The thumb presses a pipette's plunger about 1,000 times a day, and this part lies between the two. Heights are from the top face of the plunger's stem, which stands 150 mm above the bench.
- The acetal stem is 7.2 mm across. Its bore is 4.4 mm at the top and 4.28 mm at 6 mm depth. A groove 0.1 mm deep runs round it 3.5 mm down.
- The stem moves 16.4 mm. At the bottom, a screw head 4.2 mm across stands 7.3 mm ahead of the axis and reaches 2.4 mm above the stem. The cap round it stays below 3 mm.
- Normal force is 4.9 N, and 12.4 N at the end of the stroke. It must survive 60 N.
- Left and right thumbs use it equally.
- The pipette may be 180 mm high.
- It is wiped with 70% ethanol or 10% bleach.
- Quantity: 20,000 a year.

Comfort over 1,000 presses a day asks for a broad pad, and the stem offers only 7.2 mm. The pad is about 17 mm from front to back and 26 mm from side to side, so a thumb can come from either side. Its top is dished.

A neck as thick as the stem lifts the pad clear of the cap and the screw head at the bottom of the stroke. The neck's shoulder rests on the stem's end face. With 60 N in line with the stem, the pressure there is 60 / (π × (3.6² − 2.2²)) = 2.4 N/mm².

A spigot 6 mm long enters the bore with 0.07 mm of press at the top and 0.09 mm at its end, and a bead 0.1 mm high clicks into the groove. No screw or glue is needed. A 2.4 mm hole up the middle leaves the spigot a wall of about 1 mm.

I mould it in unfilled PBT, which stands wiping with both 70% ethanol and 10% bleach, and is springy enough for press and bead. Acetal would also suit press and bead and stand ethanol, but bleach attacks it. The stem is acetal and is wiped too, so bleach can weaken its grip on the spigot. Its designer must be told before the stem is made.

The part in build123d (millimetres):

```python
"""Thumb button, moulded in unfilled PBT. z counts from the bench, so the stem's top face lies at z = 150; the pipette's front is toward -x."""

import math
from build123d import *

STEM_TOP = 150
THUMB = [(0, 150, 3.6, 3.6, 0), (0, 152, 3.6, 3.6, 0), (0, 154.5, 3.8, 4, 0), (0, 156, 6, 7.5, 3), (1, 157, 8.6, 13, 5), (1, 158.5, 8.8, 13.3, 5),
         (0.8, 160, 7.6, 11.5, 2), (1.5, 158.8, 5, 7.5, 5), (1.8, 158.3, 1, 1.5, 5)]  # x, z, half-axes, tilt
CUT = Mode.SUBTRACT


def turned(*profile):
    """A solid of revolution about z from (radius, z) corners."""
    return Solid.revolve(Face(Wire.make_polygon([(r, 0, z) for r, z in profile])), 360, Axis.Z)


def rod(d, start, end, draft=0.0):
    """A pin or hole between two points, which narrows by its draft."""
    way = Vector(end) - Vector(start)
    less = way.length * math.tan(math.radians(draft))
    place = Plane(start, z_dir=way)
    return Solid.make_cone(d / 2, d / 2 - less, way.length, place) if draft else Solid.make_cylinder(d / 2, way.length, place)


def subdivide(line, closed=False):
    ring = line[-1:] * closed + line + line[:closed]
    inner = [p for a, b, c in zip(ring, ring[1:], ring[2:]) for p in ((a + b * 6 + c) / 8, (b + c) / 2)]
    return inner if closed else [line[0], (line[0] + line[1]) / 2, *inner, line[-1]]


def sculpt(cage, inset=0):
    """The smooth solid in a cage of rings, with flat ends; inset gives the room behind a wall."""
    rings = [subdivide(subdivide(ring, True), True) for ring in cage]
    net = list(zip(*(subdivide(subdivide(list(line))) for line in zip(*rings))))
    rows = []
    for below, row, above in zip(net[:1] + net, net, net[1:] + net[-1:]):
        points = [p - (row[(k + 1) % len(row)] - row[k - 1]).cross(above[k] - below[k]).normalized() * inset for k, p in enumerate(row)]
        if inset and (row is below or row is above):
            points = [Vector(p.X, p.Y, row[0].Z - inset) for p in points]
        rows.append(points[-2:] + points[:-1])
    side = Face.make_surface_from_array_of_points(rows, tol=0.03)
    return Solid(Shell([side, *(Face(Wire([e])) for e in side.edges() if e.is_closed)])).fix()


def oval(plane, a, b):
    """The cage ring of an oval with these half-axes."""
    return [plane.from_local_coords((1.1 * a * math.cos(k * math.pi / 4), 1.1 * b * math.sin(k * math.pi / 4))) for k in range(8)]


def button_ring(r):
    """The ring by which the thumb button catches in the stem"""
    return Pos(Z=STEM_TOP - 3.5) * turned((0, -0.8), (r - 0.15, -0.8), (r, -0.2), (r, 0.2), (r - 0.15, 0.5), (0, 0.5))


with BuildPart() as button:
    add(sculpt([oval(Plane((x, 0, z)).rotated((0, -tilt, 0)), a, b) for x, z, a, b, tilt in THUMB]))
    add([rod(4.48, (0, 0, STEM_TOP + 0.5), (0, 0, STEM_TOP - 6), 0.5), button_ring(2.3)])
    add(rod(2.4, (0, 0, STEM_TOP - 6), (0, 0, STEM_TOP + 6), 0.6), mode=CUT)

result = button.part
```
